- Rear half of a robot's turning sensor head; it carries the head on a servo. Datum: the face, midway between the sensor's two eyes.
- Servo horn: axis upright, 7.6 behind the face; top surface 15.2 below the eyes. Hub 7.2 across; one arm runs 18 rearward, tapering from 5.6 to 3.6. An M2 screw on the axis holds it. Servo stall torque 0.15 N m.
- Sensor board 45 x 20, its rear at 13.8 depth; chips and solder tails stand 2 mm behind that.
- A plug header, 12.4 x 5.75, points rearward, its middle 7.8 below the eyes.
- Front cover: 48.4 x 22.4 inside, with side openings 10.4 high. In each is a bar to catch on, its edge 23.3 from the middle and its front 2.4 behind the face. A notch in the face, 3.6 high, widens each side opening toward the middle and lets a fingernail push the hook outward. The cover's floor has an opening for the foot, open to the rear: 10.4 wide from 2.4 behind the face, 24.4 wide from 13.2.
- The cover must come off without tools.
- 20 a year.

A flat plate, 48 x 22 x 2.4 mm, closes the cover. Four pads hold the sensor's board 1.6 mm off it, and a 0.8 mm recess adds room for the solder tails.

Below, a foot 10 mm wide takes the horn in a pocket 1 mm deep. The pocket's sides carry the torque over about 10 mm of arm, so the screw only clamps, through 2.4 mm of plastic. Its head is reached from inside before the sensor goes in. The plug's opening cuts into the plate just above the foot, so a 24 mm wide heel leads the load round it.

Two side arms hook over the cover's bars. PLA printed on its back makes them stand up and bend across the layers, so I keep the strain low: they taper from 2 to 1.2 mm over about 11 mm, and a bend of 0.6 mm at the hook, 12 mm from the root, strains them by less than 1 %.

The model, in OpenSCAD:

```openscad
// Head back.

$fn = 96;
eps = 0.01;

RUN = 0.2;
CLICK_PLAY = 0.3;  // round the sensor's plug header, and under its board
OVERHANG = 0.5;  // the longest square ledge that prints without support
PCB_T = 1.6;
XH_L = 12.4;
XH_W = 5.75;
XH_KEYED = 2.35;  // from the pins to the slotted wall's outside
HORN_HUB = 7.2;
HORN_REACH = 18;
HORN_ROOT = 5.6;
HORN_TIP = 3.6;
SENSOR_W = 45;
SENSOR_H = 20;
CAN_H = 12;
SENSOR_PINS_Z = -8.3;
HEAD_W = 52;
HEAD_H = 26;
HEAD_WALL = 1.8;
HEAD_INNER_R = 4;
FACE_OUT = 7.6;  // the face, ahead of the pan axis
EYE_UP = 15.2;  // above the horn
EYE_SET = 0.2;  // the cans, behind the face
BOARD_DEPTH = EYE_SET + CAN_H;
BACK_DEPTH = 15.4;
BACK_T = 2.4;
BACK_RECESS = 0.8;
ARM_H = 10;
ARM_T = 1.2;
ARM_ROOT = 2;
ARM_X = 25.8;
ARM_R = 1.5;
HOOK_X = 22.7;
HOOK_L = 2.2;
FOOT_W = 10;
FOOT_POCKET = 1;
HEEL_W = 24;
HEEL_DEPTH = 13.4;
HORN_SCREW_SEAT = 2.4;

rear = BACK_DEPTH + BACK_T;
sole = -EYE_UP - FOOT_POCKET;
instep = -SENSOR_H / 2 - CLICK_PLAY;

// an XZ profile, from depth to depth + t along y
module at_depth(depth, t) {
    translate([0, depth + t, 0])
        rotate([90, 0, 0])
            linear_extrude(t)
                children();
}

module rounded_rect(w, h, r) {
    offset(r = r)
        square([w - 2 * r, h - 2 * r], center = true);
}

module horn_outline(grow = 0) {
    end = HORN_REACH - HORN_TIP / 2;
    circle(HORN_HUB / 2 + grow);
    polygon([
        [HORN_ROOT / 2 + grow, 0],
        [HORN_TIP / 2 + grow, end],
        [-HORN_TIP / 2 - grow, end],
        [-HORN_ROOT / 2 - grow, 0]
    ]);
    translate([0, end])
        circle(HORN_TIP / 2 + grow);
}

module plate() {
    at_depth(BACK_DEPTH, BACK_T) {
        rounded_rect(HEAD_W - 2 * (HEAD_WALL + RUN), HEAD_H - 2 * (HEAD_WALL + RUN), HEAD_INNER_R);
        square([2 * ARM_X, ARM_H], center = true);
    }
}

// pads behind the sensor's board
module pads() {
    front = BOARD_DEPTH + PCB_T;
    at_depth(front, BACK_DEPTH - front + eps)
        for (x = [-1, 1], z = [-1, 1])
            translate([x * (SENSOR_W - 8) / 2, z * (SENSOR_H - 2) / 2])
                square([4, 2], center = true);
}

module arm() {
    neck = ARM_X - ARM_T;
    root = ARM_X - ARM_ROOT;
    heel = HOOK_X + OVERHANG;
    translate([0, 0, -ARM_H / 2])
        linear_extrude(ARM_H)
            polygon([
                [ARM_X, BACK_DEPTH + eps],
                for (i = [0:24])
                    [ARM_X - ARM_R + ARM_R * cos(i * 90 / 24), ARM_R - ARM_R * sin(i * 90 / 24)],
                [HOOK_X + 1, 0],
                [HOOK_X, 1.4],
                [HOOK_X, HOOK_L],
                [heel, HOOK_L],
                [neck, HOOK_L + neck - heel],
                [root, BACK_DEPTH - 1],
                [root - 1, BACK_DEPTH],
                [root - 1, BACK_DEPTH + eps]
            ]);
}

module foot() {
    translate([0, FACE_OUT, sole])
        linear_extrude(instep - sole) {
            circle(FOOT_W / 2);
            translate([-FOOT_W / 2, 0])
                square([FOOT_W, rear - FACE_OUT]);
        }
}

// heel: leads the foot's load round the header's way
module heel() {
    side = [[FOOT_W / 2 + 1, sole], [HEEL_W / 2, -HEAD_H / 2], [HEEL_W / 2, instep]];
    at_depth(HEEL_DEPTH, rear - HEEL_DEPTH)
        polygon([
            each side,
            for (i = [2:-1:0]) [-side[i][0], side[i][1]]
        ]);
}

difference() {
    union() {
        plate();
        pads();
        arm();
        mirror([1, 0, 0]) arm();
        foot();
        heel();
    }

    // room for the sensor's chips and solder tails
    at_depth(BACK_DEPTH - eps, BACK_RECESS + eps)
        rounded_rect(SENSOR_W - 4, SENSOR_H - 6, 2);

    // horn pocket
    translate([0, FACE_OUT, sole - eps])
        linear_extrude(FOOT_POCKET + eps)
            horn_outline(RUN);

    // M2 horn screw
    translate([0, FACE_OUT, -EYE_UP + HORN_SCREW_SEAT]) {
        cylinder(r = 2.2, h = EYE_UP);
        translate([0, 0, -EYE_UP])
            cylinder(r = 1.15, h = EYE_UP + eps);
    }

    // way for the sensor's JST XH header
    translate([0, rear / 2, SENSOR_PINS_Z - XH_KEYED + XH_W / 2])
        cube([XH_L + 2 * CLICK_PLAY, rear + 2 * eps, XH_W + 2 * CLICK_PLAY], center = true);
}
```
